- One of two side shells of a toy robot's plug-in weapon. It encloses a translucent light guide and keeps the weapon on the arm.
- Datum: the arm's end face, on the plug's axis.
- Light guide: a 3 mm web on the joint plane with two rails, each 3.5 high and 8 thick, 9 apart. They run from 22 inside the arm to 20 outside. It shows at the side, 36 to 48 out and 13 from the joint plane; on top, 4.4 thick, 30 to 58 out; at a 9 mm muzzle, 9 above the axis; and at the lower jaw.
- Arm: a socket 16.2 x 8.2, with a catch edge 9.8 inside the end face.
- A child plugs it in and pulls it out with at most 30 N, many times.
- Other shell: 5.4 mm bosses at 8.5 out, 12.8 up and 47 out, 11.5 down. Tapping screws 2.6 x 8 with 4.9 mm heads go into them from this shell.
- Drops from 0.9 m; 60,000 a year.

The catch decides the piece. A prong 13 mm long, 8 wide and 1.2 thick reaches into the arm between the guide's rails. Its barb stands 0.65 mm proud and must give way by 0.55 in the socket. Bent over 11 mm, that strains it by about 1.5 x 1.2 x 0.55 / 11² = 0.8 %, which ABS takes many times at a rounded root. A sharp root would at least double that on the prong's outer face, where the bend pulls hardest, to 1.6 % or more, and the prong could crack in use. So the corner there has a 0.5 mm radius. It is set 0.07 mm into the end wall, and clears the socket's edge even when a push closes the 0.3 mm gap to the arm's end face: there it then stands 0.09 mm proud of the prong, within the socket's 0.1 mm play. The other shell has the same prong, and I ask its designer for the same radius. The barb is ramped both ways: I estimate 10 N in and 18 N out, still to be tested.

The shell is injection moulded in red ABS with a 1.8 mm wall. It needs no lip, because the light guide fits its openings with 0.1 mm clearance and locates both shells. The end wall and a rib 16.5 mm out hold the rails.

Two wells take the screws and fit over the other shell's bosses. A web joins the first well to the wall. Where the guide shows, the mould shuts at 3.5 degrees.

The model, in CadQuery:

```python
"""Blaster inner.

The origin is the arm's elbow: the brief's datum lies at (48, -4, 0). X runs out along the arm, Y up,
and the joint plane is Z = 0, with this shell on its -Z side.
"""

import math
import cadquery as cq

WALL = 1.8
DRAFT = 1.0  # degrees, on the skin
FINE_DRAFT = 0.6  # degrees, on recesses, ribs and bosses
BLEND = 0.8  # edge radius of raised details
FAR = 70  # further than any wall lies from its parting
LEAD_IN = 0.3
CLEAR_D, BOSS_D = 2.9, 5.4
WELL_D, WELL_WALL, SPIGOT = 5.6, 1.3, 1.0


def form(*corners, radius=WALL):
    """One armour plate or mass: its corners and edge radius. One with a radius under the wall stays solid."""
    return corners, radius


def through(*corners):
    """The corners and their mirror images about the parting."""
    return (*corners, *((u, v, -h) for u, v, h in corners if h))


def rectangle(u0, u1, v0, v1):
    return ((u0, v0), (u1, v0), (u1, v1), (u0, v1))


def slope(degrees):
    return math.tan(math.radians(degrees))


FOREARM_T, WRIST = -4, 48  # the forearm's own axis lies under the elbow; it ends at the wrist
BLASTER = (
    form(*through((WRIST + 0.3, 13, 7), (61, 16, 7), (64, 12, 7), (WRIST + 0.3, -20, 8), (63, -21, 8), (WRIST + 0.3, 4, 15), (62, 5, 15.5), (WRIST + 0.3, -12, 15), (62, -12, 15.5))),  # collar
    form(*through((52.5, 16, 3.5), (61, 18, 3.5), (65, 13.5, 4), (50.5, 13, 4.5), (52, 12, 5), (63, 11, 5)), radius=BLEND),  # rear sight
    form(*through((56, 9, 7), (56, -19, 8), (100, 4, 7), (100, -18, 8), (56, 1, 13), (56, -12, 13), (96, -2, 12.5), (96, -13, 12.5))),  # receiver
    form(*through((70, 15, 5), (112, 13.5, 4.5), (117, 11, 4.5), (117, -1.5, 5), (66, 8, 10), (113, 9, 9), (113, 0.5, 9), (66, -3, 10))),  # barrel
    form(*through((84, -8, 9), (115, -9, 8), (120, -13, 7), (119, -21, 7), (92, -23.5, 7), (82, -19, 8), (88, -12.5, 13.5), (115, -13, 12), (115, -19, 12), (92, -20, 13))),  # under-barrel
    *(form(*through((s, -12, 15), (s + 2, -12, 15), (s + 2, -17, 13.5), (s, -17, 13.5), (s - 0.5, -10, 12), (s + 2.5, -19.5, 10)), radius=BLEND) for s in (69, 74, 79)),  # cooling ribs
)
BLASTER_POSTS = ((56.5, 8.8, 0), (95, -15.5, 0))
PLUG_HALF, PLUG_L, RAIL_W, RAIL_END = (8, 4), 22, 3.5, 68  # the blaster's plug is 16 x 8: two rails that the light guide's web ties into an I-beam
PLUG_PLAY = 0.1
BLASTER_RIB_S = 64.5
PRONG_L, PRONG_W, PRONG_T, BARB, CATCH_S = 13, 8, 1.2, 0.65, 38.2
PRONG_ROOT_R = 0.5  # on the outer face, where a sharp corner would at least double the strain
CORE_T = 3
CORE_OUTLINE = ((WRIST - PLUG_L, -9), (WRIST - PLUG_L, 1), (RAIL_END + 1, 1), (76, 12), (108, 11.5), (115, 9), (115, -8), (118.5, -10.2), (118, -19), (108, -19), (104, -9))
CORE_SIGHT = ((78, 11), (106, 10.5), (106, 14.4), (78, 15.4)), 2.2  # outline and half width of the parts that show
CORE_JAW = ((117.5, -10.5), (120.8, -11.5), (119.8, -22), (116.5, -22)), 5
CORE_SIDE = rectangle(84, 96, -7.4, -4.6), 13
MUZZLE_T, MUZZLE = 5, ((114.5, 3), (114.7, 4.5), (117.4, 4.5), (118.5, 3), (118.8, 1))


def convex(points):
    """The convex outline round some points, anticlockwise."""
    def chain(row):
        out = []
        for p in row:
            while len(out) > 1 and (out[-1][0] - out[-2][0]) * (p[1] - out[-2][1]) - (out[-1][1] - out[-2][1]) * (p[0] - out[-2][0]) < 1e-6:
                out.pop()
            out.append(p)
        return out[:-1]

    row = sorted({(round(p[0], 9), round(p[1], 9)) for p in points})
    return chain(row) + chain(row[::-1])


def sides(outline):
    """Each side's first corner and outward normal."""
    ends = list(zip(outline, (*outline[1:], outline[0])))
    way = math.copysign(1, sum(a[0] * b[1] - a[1] * b[0] for a, b in ends))
    return [(a, cq.Vector(b[1] - a[1], a[0] - b[0]).normalized() * way) for a, b in ends]


def grown(outline, by):
    edges = sides(outline)
    return [(cq.Vector(*p) + (m + n) * (by / (1 + m.dot(n)))).toTuple()[:2] for (_, m), (p, n) in zip(edges[-1:] + edges, edges)]


def skeleton(corners, radius):
    """A form's corners, drawn in by its edge radius, and the outline on the parting that gives every side its draft."""
    tallest = max(c[2] for c in corners)
    heights = [c[2] * (1 - radius / tallest) for c in corners]
    columns = []
    for column in list(zip(*corners))[:2]:
        low, high = min(column), max(column)
        under, over = (radius + max(way * (c - end) + abs(h) * slope(DRAFT) for c, h in zip(column, heights)) for way, end in ((-1, low), (1, high)))
        columns.append([low + under + (c - low) * (1 - (under + over) / (high - low)) for c in column])
    points = list(zip(*columns, heights))
    waist = rectangle(-500, 500, -500, 500)
    for _, n in sides(convex(points)):
        reach = max(n.x * u + n.y * v + abs(h) * slope(DRAFT) for u, v, h in points)
        kept = []
        for p, q in zip(waist, (*waist[1:], waist[0])):
            s, t = (n.x * c[0] + n.y * c[1] - reach for c in (p, q))
            kept += [p] * (s <= 0) + ([tuple(p[k] + (q[k] - p[k]) * s / (s - t) for k in (0, 1))] if s * t < 0 else [])
        waist = kept
    return points, waist


def flat_sided(outlines):
    """The solid that some flat faces enclose."""
    faces = [cq.Face.makeFromWires(cq.Wire.makePolygon(outline, close=True)) for outline in outlines]
    return cq.Solid.makeSolid(cq.Shell.makeShell(faces))


def facets(corners, radius):
    """The faceted solid through a form's skeleton, one face to a plane."""
    points, waist = skeleton(corners, radius)
    hull, faces = [cq.Vector(*p) for p in (*points, *((u, v, 0) for u, v in waist))], {}
    triples = ((a, b, c) for i, a in enumerate(hull) for j, b in enumerate(hull[:i]) for c in hull[:j])
    for a, b, c in triples:
        normal = (b - a).cross(c - a)
        if normal.Length < 1e-3:  # in one line
            continue
        normal = normal.normalized()
        heights = [(p - a).dot(normal) for p in hull]
        if max(heights) > 1e-7 and min(heights) < -1e-7:  # corners on both sides
            continue
        on = tuple(k for k, h in enumerate(heights) if abs(h) < 1e-7)
        if on not in faces:
            x_dir = (b - a).normalized()
            y_dir = normal.cross(x_dir)
            flat = {(round((hull[k] - a).dot(x_dir), 9), round((hull[k] - a).dot(y_dir), 9)): hull[k] for k in on}
            faces[on] = [flat[p] for p in convex(flat)]
    return flat_sided(faces.values())


def mass(corners, radius):
    """A form with its edges blended."""
    layer = facets(corners, radius).shell([], radius, tolerance=1e-6)
    return cq.Solid.makeSolid(max(layer.Shells(), key=lambda shell: shell.Area()))


def united(shapes):
    *rest, last = (solid for shape in shapes for solid in shape.Solids())
    return last.fuse(*rest)


def skin(forms):
    return united(mass(corners, radius) for corners, radius in forms)


def room(forms):
    """The room one wall inside the skin."""
    return united(facets(corners, radius) for corners, radius in forms if radius >= WALL)


def prism(outline, start, end, draft=FINE_DRAFT):
    """An outline drawn out along the pull. It narrows from start to end by the draft; a negative draft widens it."""
    near, far = ([(u, v, h) for u, v in grown(outline, by)] for h, by in ((start, 0), (end, -abs(end - start) * slope(draft))))
    return flat_sided([near, far, *([near[k - 1], near[k], far[k], far[k - 1]] for k in range(len(near)))])


def through_parting(outline, half):
    """An outline drawn out to both sides of the parting, with draft."""
    return united([prism(outline, 0, half), prism(outline, 0, -half)])


def spindle(stations, at):
    """A solid of revolution about a plane's X axis, through stations of (along, radius)."""
    profile = [(stations[0][0], 0), *stations, (stations[-1][0], 0)]
    return cq.Workplane(at).polyline(profile).close().revolve(360, (0, 0), (1, 0)).val()


def upright(at, level=0):
    """A plane whose X runs down along the pull, from a place at a height."""
    return cq.Plane(origin=(at[0], at[1], level), xDir=(0, 0, -1), normal=(0, 1, 0))


def post(at, diameter, start, end, draft=0.0):
    """A round post down along the pull, widening from start to end by the draft."""
    return spindle([(0, diameter / 2), (start - end, diameter / 2 + (start - end) * slope(draft))], upright(at, start))


def well_bore(at):
    """The socket for the other half's boss, the screw's clearance hole and the well for its head."""
    socket = BOSS_D / 2 + 0.1
    return spindle([(-SPIGOT - 0.1, socket + LEAD_IN), (LEAD_IN - SPIGOT, socket), (0, socket), (0, CLEAR_D / 2), (WALL, CLEAR_D / 2), (WALL, WELL_D / 2), (FAR, WELL_D / 2 + FAR * slope(FINE_DRAFT))], upright(at, at[2]))


def void(inside, wells, keep):
    """All that is cut from a skin to leave the shell under its parting.

    wells: place and joint height of the wells that take the screws' heads and locate the other half's bosses.
    keep: ribs and pads that stay in the room.
    """
    tubes = [post(p, WELL_D + 2 * WELL_WALL, p[2] + SPIGOT, -FAR, FINE_DRAFT) for p in wells]
    other_half = cq.Workplane("XY").box(900, 900, 2 * FAR, centered=(True, True, False)).val()
    hollow = united([other_half, inside]).cut(*(solid for shape in (*tubes, *keep) for solid in shape.Solids()))
    return [*hollow.Solids(), *(well_bore(p) for p in wells)]


def blaster_core(gap):
    """The light guide: a flat web, with the sight, jaw, side windows and muzzle that show through the shells."""
    (t, h), tip = PLUG_HALF, WRIST - PLUG_L
    rails = [[(s, FOREARM_T + way * v) for s, v in ((tip, t - RAIL_W), (RAIL_END, t - RAIL_W), (RAIL_END, t), (tip + 1.2, t), (tip, t - 0.8))] for way in (1, -1)]
    parts = [through_parting(grown(outline, gap), half + gap) for outline, half in ((CORE_OUTLINE, CORE_T / 2), CORE_SIGHT, CORE_JAW, CORE_SIDE, *((rail, h) for rail in rails))]
    muzzle = spindle([(s + math.copysign(gap, s - MUZZLE[2][0] + 1), r + gap) for s, r in MUZZLE], cq.Plane.named("XY", origin=(0, MUZZLE_T, 0)))
    return united([*parts, muzzle])


def blaster_ports():
    t, h = PLUG_HALF
    under_prongs = through_parting(rectangle(WRIST - PRONG_L - 1, WRIST + WALL + 1, FOREARM_T - t + 1, FOREARM_T + t - 1), h - PRONG_T)
    return united([blaster_core(PLUG_PLAY), under_prongs])


def blaster_prong():
    """It lies between the plug's rails, and its barb is ramped both ways: about 10 N push the blaster in, and 18 N pull it out."""
    h, tip = PLUG_HALF[1], WRIST - PRONG_L
    root = WRIST + 0.4  # just inside the end wall, so that the radius clears the arm's socket
    tongue = prism(rectangle(tip, WRIST + 1, FOREARM_T - PRONG_W / 2, FOREARM_T + PRONG_W / 2), 0, -h)
    foot = prism(rectangle(root, WRIST + 1, FOREARM_T - PRONG_W / 2, FOREARM_T + PRONG_W / 2), 0, -h - 2 * PRONG_ROOT_R)
    section = cq.Workplane("XZ", origin=(0, FOREARM_T, 0))
    ramp = section.polyline([(tip + 2, -h - 0.5), (tip - 2, -h + 1.5), (tip - 2, -h - 0.5)]).close().extrude(PRONG_W, both=True)
    catch = (
        section.polyline([(CATCH_S, -h), (CATCH_S - BARB - 0.1, -h - BARB), (CATCH_S - 1.1, -h - BARB), (tip + 1, -h)])
        .close()
        .extrude(PRONG_W / 2 - 0.2, both=True)
    )
    return (
        cq.Workplane(obj=tongue)
        .union(cq.Workplane(obj=foot))
        .edges(cq.selectors.NearestToPointSelector((root, FOREARM_T, -h)))
        .fillet(PRONG_ROOT_R)
        .cut(ramp)
        .union(catch)
    )


def blaster_half(wells):
    """The collar's wall and a rib hold the plug's rails, and the light guide locates both halves."""
    rib = prism(rectangle(BLASTER_RIB_S, BLASTER_RIB_S + WALL, FOREARM_T - 17, FOREARM_T + 17), 0, -FAR, draft=-FINE_DRAFT)
    s, t, _ = BLASTER_POSTS[0]
    web = prism(rectangle(s - 4, s + 3, t, t + 7), 0, -FAR, draft=-FINE_DRAFT)  # joins the screw's well to the wall
    shell = skin(BLASTER).cut(*void(room(BLASTER), wells, keep=[rib, web])).clean()
    return cq.Workplane(obj=shell).union(blaster_prong()).cut(cq.Workplane(obj=blaster_ports()))


result = blaster_half(wells=BLASTER_POSTS)
```
